- Links two servo joints whose shafts cross at right angles, at the hips and ankles of a small walking robot: four places, so 4,000 a year.
- The shaft axes lie 45 mm apart, one above the other.
- Each joint offers two discs, 20 mm across, on its shaft line. Their outer faces are 53.4 mm apart. Each disc takes four M2 tapping screws on a 14 mm circle, and the M3 screw head in its centre, 5.6 mm across on the driven disc and 7.5 mm on the free one, must stay reachable.
- Each servo case swings with its nose corners 13.6 mm from its shaft. The ankle's lower servo lies on its side under the bracket, with its tail corners 31 mm from its shaft, and rolls tail upward by up to 24°.
- A flat lead must pass from one joint to the other with its plug, 6.6 x 3.4 mm, and at some places be tied down.
- One disc of each pair drives, with up to 1.67 N m at stall. The other runs free.

One flat cross with two arms bent up and two bent down joins both shafts in a single piece. It is laser-cut from 1.52 mm 5052-H32 aluminium.

The web lies midway between the axes, about 8 mm clear of the swinging nose corners, which is room for a lead. At the ankle's full outward roll the tail corner rises 20.8 mm above its shaft, which leaves only 22.5 - 0.76 - 20.8 = 0.9 mm under the web. So the lead must keep to the middle there, and the roll must stay limited to 24°. The cheeks are 22 mm wide and stand 53.4 mm apart inside. Each has four 2.2 mm screw holes and an 8 mm centre hole for the M3 screw and its driver.

At stall the driven cheek twists its root. I scoop the web's corners in large arcs, so the arms keep their full 22 mm at the bend. If one root takes everything, the stress is 1,670 x 3.12 / (22 x 1.52²) = 103 MPa, just under the shear yield of about 110.

A 16 mm hole in the web passes plug and lead. Two 3.4 mm holes in every cheek take a cable tie, so any way round will do.

The model, in build123d:

```python
"""Cross bracket. Hip and ankle: two cheeks up across y, two down across x, and a hole for the lead."""

from build123d import *

SHEET = 1.52
M2_CLEAR = 2.2
FACE = 20
BOSS_H = 1.8
BOLT_R = 7
HORN_T = 4.5
FORK_CLEAR = 0.4  # the free disc slides back toward its servo by this much while the bracket goes on, and its screws then draw it out to the cheek
HORN_FACE = FACE + BOSS_H + FORK_CLEAR + HORN_T
CHEEK_W = 22
CHEEK_HOLE = 8
CROSS_L, CROSS_HOLE, TIE_HOLE, TIE_PITCH, TIE_AT = 45, 16, 3.4, 8, 15.4


def bend(wall, start, end, angle=90, t=SHEET):
    """Adds a bend to the left of a wall's edge, toward the wall's +z if positive, and gives the plane of the flange."""
    root = wall.from_local_coords(start)
    edge = wall.from_local_coords(end) - root
    along, up = edge.normalized(), wall.z_dir
    centre = root + up * (2 * t if angle > 0 else -t)
    section = Face(Wire.make_polygon([root, root + edge, root + edge + up * t, root + up * t]))
    revolve(section, Axis(centre, along if angle > 0 else -along), abs(angle))
    turn = Axis((0, 0, 0), along)
    return Plane(centre + (root - centre).rotate(turn, angle), x_dir=along, z_dir=up.rotate(turn, angle))


def horn_holes(clock=0):
    with BuildSketch() as sketch:
        Circle(CHEEK_HOLE / 2)
        with PolarLocations(BOLT_R, 4, clock):
            Circle(M2_CLEAR / 2)
    return sketch.sketch


def cheek(width, reach):
    """A round-ended cheek that stands on the x axis, with the horn's holes at reach."""
    with BuildSketch() as sketch:
        Rectangle(width, reach, align=Align.MIN)
        with Locations((width / 2, reach)):
            Circle(width / 2)
            add(horn_holes(), mode=Mode.SUBTRACT)
    return sketch.sketch


web, end, half = Plane.XY.offset(-SHEET / 2), HORN_FACE - SHEET, CHEEK_W / 2
reach = CROSS_L / 2 - 1.5 * SHEET
with BuildPart() as cross:
    with BuildSketch(web):
        Rectangle(2 * end, 2 * end)
        with GridLocations(2 * end, 2 * end, 2, 2):
            Circle(end - half, mode=Mode.SUBTRACT)
        Circle(CROSS_HOLE / 2, mode=Mode.SUBTRACT)
    extrude(amount=SHEET)
    for heading, angle in ((0, 90), (90, -90), (180, 90), (270, -90)):
        with BuildSketch(bend(web.rotated((0, 0, heading)), (-half, end), (half, end), angle)):
            add(cheek(CHEEK_W, reach))
            with Locations((half, reach - TIE_AT)), GridLocations(TIE_PITCH, 0, 2, 1):
                Circle(TIE_HOLE / 2, mode=Mode.SUBTRACT)
        extrude(amount=SHEET)

result = cross.part
```
